A small tiller loosens one planting spot and then moves 416 mm to the right, so that its left side passes last over the loose soil; this part closes the hood on that side. From the rotor's axis (forward, up, in mm), the 4 mm hood skin has its outside at (−282, 35), (−282, 150), (−230, 250), (−50, 360), (105, 360), (245, 255) and (285, 125). Its left edge is the seat. The tines reach 270 mm from the axis, turn at 300 rpm, and end 16 mm inside that edge. At the usual tilling depth of 100 mm the ground lies 170 mm below the axis. Stones and roots strike from inside. One is fitted per machine, 20 a year.

The side has to stop stones without wiping the prepared spot away, so only its upper part is closed. The middle of its lower edge is 110 mm above the rotor's axis, or 280 mm above the ground at the usual depth, and the loose heap passes beneath. The price is that stones can still leave low on this side, so people must keep clear.

The rest of the outline follows the outside of the hood skin, so the plate covers the skin's edge and is welded along it. It also keeps the folded skin in shape.

I use 4 mm S235, the same as the skin, laser-cut flat. The inner corner at the rear of the lower edge has a 30 mm radius, so that knocks don't start a crack there. It needs no bends or holes.

CAD program (OpenSCAD, mm):

```openscad
// Left hood side. x runs forward, y to the left and z up; the rotor's axis is at x = -1470, z = 170, and the plate's outside at y = 0.

$fn = 96;

HOOD_PROFILE = [[-1752, 205], [-1752, 320], [-1700, 420], [-1520, 530], [-1365, 530], [-1225, 425], [-1185, 295]];
HOOD_T = 4;
NOTCH_FRONT = [-1330, 280];
NOTCH_REAR = [-1620, 280];
NOTCH_R = 30;

function unit(v) = v / norm(v);

// Arc of radius r that rounds corner p between its neighbours a and b.
function rounded(a, p, b, r) =
    let (
        u = unit(a - p),
        v = unit(b - p),
        half = acos(u * v) / 2,
        centre = p + unit(u + v) * r / sin(half),
        first = p + u * r / tan(half) - centre,
        start = atan2(first[1], first[0]),
        sweep = -sign(cross(u, v)) * (180 - 2 * half),
        steps = ceil($fn * abs(sweep) / 360)
    )
    [for (i = [0:steps]) centre + r * [cos(start + sweep * i / steps), sin(start + sweep * i / steps)]];

module plate() {
    rotate([90, 0, 0])
        linear_extrude(HOOD_T)
            polygon(concat(
                HOOD_PROFILE,
                rounded(HOOD_PROFILE[6], NOTCH_FRONT, NOTCH_REAR, NOTCH_R),
                rounded(NOTCH_FRONT, NOTCH_REAR, HOOD_PROFILE[0], NOTCH_R)
            ));
}

plate();
```
